Needed: an end stop for a turntable that must turn 182° either way from straight ahead, so that its cable never winds up. A screw in the turning housing cannot hit a fixed stop, since that would end the travel short of a full turn.

Heights in mm from the bearing ring below.
- Fixed hub: 76 across, bore 70, with a notch of ±24° centred straight behind, 5.5 high, open outward and downward. Gear teeth overhang from 8.5 up.
- Housing bore round it: 85.
- Stop screw: cylindrical point 5.5 across, pointing inward to radius 38.6, its axis at 3.5; it stands straight ahead at mid-travel.
- Drive torque at the stop: 65 N m.
- It runs in grease and is shut in for life.
- 300 a year.

The stop has to give way before it holds, so it is a loose curved dog with a tab in the hub's notch. The screw pushes it round until the tab meets the notch's edge. The tab spans ±6° in a notch of ±24°, so the dog floats 18° either way. Its ends meet the screw 16° from its middle: 180 + 18 - 16 = 182°.

The profile is flat, so it is laser-cut from 5 mm 304, which fits the 5.5 notch. The arc fills the ring between hub and housing with 0.2 mm of play on each side. Both ends are cut parallel to the screw's axis, so that its point bears along its length and not on a corner.

The tab's root is the weak section: 65 N m at 36.6 mm is 1.8 kN, on 8 × 5 mm, or about 44 MPa of shear.

CAD program (build123d, mm):

```python
"""Pan dog."""

import math
from build123d import *

BIG_BORE = 85
WHEEL_BORE = 70
HUB_D = 76
PAN_STOP = 182
NOTCH_ANGLE = 24
PAN_TAB = 6
PAN_FLOAT = NOTCH_ANGLE - PAN_TAB
DOG_T, DOG_PLAY = 5, 0.2
STOP_POINT_D = 5.5


def polar(r, angle):
    return r * math.cos(math.radians(angle)), r * math.sin(math.radians(angle))


def sector(d, angle):
    """A slice of a disc that reaches the angle on both sides of -x."""
    with BuildSketch() as piece:
        Polygon((0, 0), *[polar(d, 180 + turn) for turn in (-angle, 0, angle)], align=None)
        Circle(d / 2, mode=Mode.INTERSECT)
    return piece.sketch


reach = 180 + PAN_FLOAT - PAN_STOP
tab = PAN_TAB

with BuildPart() as dog:
    with BuildSketch():
        add(sector(BIG_BORE - 2 * DOG_PLAY, reach))
        Circle(HUB_D / 2 + DOG_PLAY, mode=Mode.SUBTRACT)
        for side in (1, -1):
            Rectangle(BIG_BORE, STOP_POINT_D, rotation=side * reach, mode=Mode.SUBTRACT)
        add(sector(HUB_D + 2, tab))
        Circle(WHEEL_BORE / 2 + DOG_PLAY, mode=Mode.SUBTRACT)
    extrude(amount=DOG_T)

result = dog.part
```
